Each contactor has two fixed contacts that are also its cable terminals. Heights are from the contact face, upward.

- A copper bridge presses on the face from below with 18 N. 500 A flows without end, and the heat must leave into the cable.
- It passes an 8.2 mm hole in a chamber roof between 2.5 and 4 mm.
- From 4 to 11.7 mm it stands in poured epoxy, which must seal nitrogen at 0.15 MPa and keep it from turning.
- A steel cup's wall stands 9.2 mm from its axis, up to 6 mm high. At least 2 mm of resin must part them.
- A cap with a 16.7 mm hole has its surface at 12 mm. The cable lug, with an 8.4 mm hole, must sit clear above it.
- M8 thread, with at least 15 mm above the lug's seat; nut torque 10 N m.
- 400,000 a year.

Current asks for copper, the nut for strength. At 10 N m the nut pulls with about 6,250 N, which is 183 MPa in the 6.6 mm neck under the thread. Soft copper would stretch, so I use CuCr1Zr, cold-headed with a rolled thread and silvered.

The tip is 8 mm across, 50 mm², and 4 mm long, to the top of the roof. Above it a root of 12 mm rests on the roof and leaves 3.2 mm of resin to the steel wall. A groove 1 mm wide in the root lengthens the gas's way and anchors the stud.

The collar starts at 8 mm, above the wall's rim, so it can be wider: 15.9 mm. It ends at 14.5 mm, 2.5 mm above the cap, and gives the lug a seat of about 133 mm². The nut's torque goes into the resin through knurls on the collar and upper root. The M8 end stands 17 mm above the seat.

The model, in build123d:

```python
"""Terminal stud."""

from functools import cache
from build123d import *

FIT = 0.1
UP = (Align.CENTER, Align.CENTER, Align.MIN)
HOUSING_FLOOR = 1.8
TOP = 53
STUD_D = 8
STUD_L = 17
STUD_CHAMFER = 0.8
COLLAR_D = 15.9
COLLAR_RISE = 2.5
COLLAR_CHAMFER = 0.2
NECK_D = 6.6
NECK_L = 1.8
TIP_D, TIP_CHAMFER, ROOT_D, ANCHOR_D, ANCHOR_W = 8, 0.5, 12, 10.8, 1
STROKE, OVERTRAVEL = 3.5, 1
CUP_T = 1.5
BOBBIN_H = 17.5
PLATE_T = 2.5
CLIP_T = 0.6
CLIP_RISE = 0.6
WASHER_T = 0.5
CONTACT_FITTED = 6.9
BRIDGE_T = 4.5
BUSH_T = 1
FLOOR_T = 1
ROOF_Z = 45
COLLAR_Z = 49
SLEEVE_Z = HOUSING_FLOOR + CUP_T
BOBBIN_Z = SLEEVE_Z + FIT
PLATE_Z = BOBBIN_Z + BOBBIN_H
FLOOR_Z = PLATE_Z + PLATE_T
CHAMBER_Z = FLOOR_Z + FLOOR_T
CLIP_Z = CHAMBER_Z + CLIP_RISE
WASHER_Z = CLIP_Z + CLIP_T
BUSH_Z = WASHER_Z + WASHER_T + CONTACT_FITTED
BRIDGE_Z = BUSH_Z + BUSH_T
CONTACT_Z = BRIDGE_Z + BRIDGE_T + STROKE - OVERTRAVEL
TIP_L = ROOF_Z - CONTACT_Z
COLLAR_FOOT = COLLAR_Z - CONTACT_Z
COLLAR_TOP = TOP + COLLAR_RISE - CONTACT_Z
ANCHOR_Z = (TIP_L + COLLAR_FOOT - ANCHOR_W) / 2


def turned(*points):
    """A body of revolution about z from its half section (r, z)."""
    with BuildPart() as body:
        with BuildSketch(Plane.XZ):
            with BuildLine():
                Polyline(*points, close=True)
            make_face()
        revolve(axis=Axis.Z)
    return body.part


def ring(outside, bore, height):
    with BuildPart() as part:
        Cylinder(outside / 2, height, align=UP)
        Hole(bore / 2)
    return part.part


@cache
def make_stud():
    neck, end = COLLAR_TOP + NECK_L, COLLAR_TOP + STUD_L
    with BuildPart() as stud:
        Cylinder(TIP_D / 2, TIP_L, align=UP)  # the fixed contact
        chamfer(stud.edges().sort_by(Axis.Z)[0], TIP_CHAMFER)
        with Locations((0, 0, TIP_L)):
            Cylinder(ROOT_D / 2, COLLAR_FOOT - TIP_L, align=UP)  # smooth up to its groove, to seal; knurled above, to bear the nut's torque
        with Locations((0, 0, ANCHOR_Z)):
            add(ring(ROOT_D, ANCHOR_D, ANCHOR_W), mode=Mode.SUBTRACT)
        with Locations((0, 0, COLLAR_FOOT)):
            Cylinder(COLLAR_D / 2, COLLAR_TOP - COLLAR_FOOT, align=UP)  # knurled where it is potted
        chamfer(stud.edges().sort_by(Axis.Z)[-1], COLLAR_CHAMFER)
        add(turned((0, COLLAR_TOP), (NECK_D / 2, COLLAR_TOP), (NECK_D / 2, neck), (STUD_D / 2, neck),
                   (STUD_D / 2, end - STUD_CHAMFER), (STUD_D / 2 - STUD_CHAMFER, end), (0, end)))
    return stud.part


result = make_stud()
```
